One finger works the air valve of a hand-held drill, and this part passes the pull to the valve's stem. The stem, which cannot turn, ends in a knurled tip 3.6 mm across and 7 mm long with a 3.96 mm shoulder behind it; at rest that shoulder stands 4 mm in front of a flat bush face, 13 mm across, and the part must end its 4 mm travel on this face, at the bottom of a round recess of 19.5 mm diameter. The finger pulls with up to 25 N, at worst 8 mm off the stem's axis, among oil and aluminium chips; 1,000 are needed a year.

The part has to stay tight on a thin stem while a finger pulls off centre. That gives 25 × 8 = 200 N mm, and over a 7 mm deep socket a peak pressure of 6 × 200 / (7² × 3.6) = 6.8 MPa, which acetal bears easily. It also stands oil. The socket is 3.5 mm, so the knurled tip presses in with 0.1 mm of interference.

The body is 11 × 16.5 mm with 2.5 mm corners. That is 18 mm across the corners, about 0.75 mm a side clear of the recess. The front has a crosswise hollow of 20 mm radius, 1.6 mm deep, in which the finger lies.

Two pockets, 7 mm deep, leave walls of about 2 mm around them instead of a solid lump that would sink as it cools. Socket and pockets open to the flat back, and the outside and pockets have 1 degree of draft, so a plain two-part mould without slides makes it.

The part in FreeCAD (millimetres):

```python
"""Trigger."""

import math

import FreeCAD as App
import Part
from FreeCAD import Vector

TRIGGER_H, TRIGGER_W, TRIGGER_L, TRIGGER_DISH, TRIGGER_HOLE, TRIGGER_SOCKET = 16.5, 11, 11, 20, 3.5, 7


def tapered(corners, radius, depth, taper=1):
    """Solid going down from z = 0, narrowing by taper degrees.

    corners: centre x, centre y and start angle of each corner arc, counterclockwise.
    """
    sweep = 360 / len(corners)
    wires = []
    for z, r in ((0, radius), (-depth, radius - depth * math.tan(math.radians(taper)))):
        arcs = [Part.makeCircle(r, Vector(x, y, z), Vector(0, 0, 1), a, a + sweep) for x, y, a in corners]
        edges = []
        for arc, following in zip(arcs, arcs[1:] + arcs[:1]):
            start = arc.valueAt(arc.LastParameter)
            end = following.valueAt(following.FirstParameter)
            edges += [arc, Part.makeLine(start, end)]
        wires.append(Part.Wire(edges))
    return Part.makeLoft(wires, True, True)


x, y = TRIGGER_W / 2 - 2.5, TRIGGER_H / 2 - 2.5
trigger = tapered([(x, y, 0), (-x, y, 90), (-x, -y, 180), (x, -y, 270)], 2.5, TRIGGER_L)

dish = Part.makeCylinder(TRIGGER_DISH, TRIGGER_W, Vector(0, 0, -TRIGGER_W / 2))
dish.Placement = App.Placement(
    Vector(0, 0, 1.6 - TRIGGER_L - TRIGGER_DISH), App.Rotation(Vector(0, 1, 0), 90)
)
trigger = trigger.cut(dish)

trigger = trigger.cut(Part.makeCylinder(TRIGGER_HOLE / 2, TRIGGER_SOCKET, Vector(0, 0, -TRIGGER_SOCKET)))

x = (7 - 2.6) / 2
for y in (-10.2 / 2, 10.2 / 2):
    trigger = trigger.cut(tapered([(-x, y, 90), (x, y, 270)], 2.6 / 2, TRIGGER_SOCKET))

result = trigger
Part.show(result)
```
